- Passes the thumb's push from a button down to a yoke that strips pipette tips.
- Datum: floor of the yoke's socket; z up, mm.
- Yoke: socket of 3.1 bore, 8 deep, narrowing over its last 1.5 to 1.7 across. The yoke comes off with the pipette's head and must find the rod again through a funnel.
- Fixed guides: 3.25 bores, one ending at z 12.5, one from z 63.5 to 66.5.
- Return spring: 3.6 inside, 4.6 outside, stands on the lower guide and must lift the rod with 1.4 to 2.8 N. At rest the rod is stopped by the upper guide's underside.
- Button: PC-ABS, 2.97 bore, pressed on for good from z 88.2 to 97.2; the housing takes its side thrust.
- Travel 5.5 down, load 22 N.
- 5,000 a year, in reach of ethanol.

The guides call for a plain 3 mm rod, 97.2 mm long. I turn it from drawn 304 bar, which needs no plating against ethanol. The lathe that cuts the groove also cuts the point and rolls the knurl that holds the button; at 5,000 a year a header's dies wouldn't pay.

The button's bore would grip a plain rod by only 0.03 mm and would creep loose. So the rod has a straight knurl from z 90 to 96, 3.15 mm across its crests, which bite 0.09 mm into the bore all round. The 1.2 mm of plain rod above it leads the button on straight.

The lower end tapers over 1.5 mm to a 1.6 mm flat. That finds the yoke's funnel and then seats in the socket's narrowed floor.

The spring needs something to push on, and the rod needs an upper stop. One E-clip does both: it sits under the upper guide, with the spring below it. Its groove is 0.7 mm wide and 2.3 mm across, with its upper edge at z 63.5. A headed collar there couldn't pass the guides at assembly.

The groove leaves 4.2 mm², so 22 N gives about 5 MPa. That holds only while the housing keeps side force off the button.

CAD program (build123d, mm):

```python
"""Ejector rod."""

from build123d import *

ROD_D = 3
ROD_FOOT = -8.5
ROD_TOP = 88.7
POINT_R = 0.8
POINT_L = 1.5
GROOVE_D = 2.3
GROOVE_H = 0.7
ROD_GUIDE_Z = 55
KNURL_D = 3.15  # across the crests, which bite into the button's bore
KNURL_L = 6
KNURL_LEAD = 1.2  # plain end above the knurl
KNURL_RIDGES = 20


def turned(*points):
    """An outline of (r, z) points, turned about Z."""
    with BuildPart() as part:
        with BuildSketch(Plane.XZ):
            Polygon(*points, align=None)
        revolve()
    return part.part


r, groove, length = ROD_D / 2, ROD_GUIDE_Z - ROD_FOOT, ROD_TOP - ROD_FOOT
low, high = length - KNURL_LEAD - KNURL_L, length - KNURL_LEAD
ridge = KNURL_D / 2 - r  # rolling sinks the furrows as deep as it raises the ridges
knurl = [(Rot(0, 0, 180 * i / KNURL_RIDGES) * Pos(r + ridge * (-1) ** i, 0)).position for i in range(2 * KNURL_RIDGES)]

with BuildPart() as rod:
    add(turned((0, 0), (POINT_R, 0), (r, POINT_L), (r, groove - GROOVE_H), (GROOVE_D / 2, groove - GROOVE_H), (GROOVE_D / 2, groove),
               (r, groove), (r, low), (r / 2, low), (r / 2, high), (r, high), (r, length - 0.3), (r - 0.3, length), (0, length)))
    with BuildSketch(Plane.XY.offset(low)):  # the knurl fills the waist left for it
        Polygon(*knurl, align=None)
    extrude(amount=KNURL_L)

result = rod.part
```
